Every outer finger joint of a printed hand prosthesis, five in all, needs a pin that can be taken out for repair. The joint is a nylon fork 11.4 mm wide, with a 5.5 mm slot and 4.3 mm holes, round a nylon tongue 5 mm thick. One outer face has a recess 5.6 mm across and 0.8 mm deep; the other is countersunk for an ISO 10642 M2.5 × 6 screw with a 5.6 mm head. Both ends must lie flush, and tightening to 0.3 N m must not squeeze the fork. A knock on the fingertip loads the tongue with about 190 N across the pin. Sweat and soap reach it. That makes 200 pins a year.

A press fit would wear the nylon at each repair, so the pin is closed by the screw and clamps only on itself. It is 4 mm in diameter and 9.45 mm long under its head. At that length the screw's cone seats in a 3.3 mm countersink in the pin's end just as its head comes flush, metal on metal.

The head, 5.3 × 0.8 mm, fills the recess. A 2 mm hexagon socket 3 mm deep lets a second key hold the pin against the 0.3 N m. The thread is tapped 6 mm deep, and the screw engages about 4.4 mm of it.

At the tapped section 7.7 mm² is left, so the knock shears it with 190 / (2 × 7.7) = 12 MPa, little for 6061. The pin is turned from bar, broached and anodised against sweat. A 0.2 mm lead-in starts it in the holes.

CAD program (build123d, mm):

```python
"""Middle pin."""

from types import SimpleNamespace as Sizes
from build123d import *

PIN_SCREW = Sizes(d=2.5, pitch=0.45, core=2.05, length=6, head_d=5.6, key=1.5, seat=3.3, tapped=6)  # ISO 10642; seat: where the cone bears; tapped: depth in the pin
MIDDLE = Sizes(lug_d=8.2, lug_w=11.4, tongue_d=7.4, tongue_w=5, stop=5)
PIN_D, PIN_HEAD_D, PIN_HEAD, PIN_KEY, PIN_KEY_DEEP = 4, 5.3, 0.8, 2.02, 3
PIN_LEAD = 0.2


def pin_length(hinge):
    """From under the head to the end on which the screw seats."""
    return hinge.lug_w - PIN_HEAD - (PIN_SCREW.head_d - PIN_SCREW.seat) / 2


def pin_profile(d, length, head_d, head):
    """(radius, z) from the tip to the back of the head."""
    return [(d / 2 - PIN_LEAD, length), (d / 2, length - PIN_LEAD), (d / 2, 0), (head_d / 2, 0), (head_d / 2, PIN_LEAD - head), (head_d / 2 - PIN_LEAD, -head)]


def hinge_profile(hinge):
    return pin_profile(PIN_D, pin_length(hinge), PIN_HEAD_D, PIN_HEAD)


def turned_pin(profile, sizes):
    """Turned to its profile, then countersunk, drilled through and tapped from the tip."""
    tip, back = profile[0][1], profile[-1][1]
    bore = [(sizes.seat / 2, tip), (sizes.d / 2, tip - (sizes.seat - sizes.d) / 2), (sizes.d / 2, tip - sizes.tapped), (sizes.core / 2, tip - sizes.tapped), (sizes.core / 2, back - sizes.tapped)]
    with BuildPart() as part:
        with BuildSketch(Plane.XZ):
            Polygon((0, tip), *profile, (0, back), align=None)
            Polygon((0, tip), *bore, (0, bore[-1][1]), align=None, mode=Mode.SUBTRACT)
        revolve(axis=Axis.Z)
    return part.part


hinge = MIDDLE

with BuildPart() as pin:
    add(turned_pin(hinge_profile(hinge), PIN_SCREW))
    with BuildSketch(Plane.XY.offset(-PIN_HEAD)):
        RegularPolygon(PIN_KEY / 2, 6, major_radius=False)
    extrude(amount=PIN_KEY_DEEP, mode=Mode.SUBTRACT)

result = pin.part
```
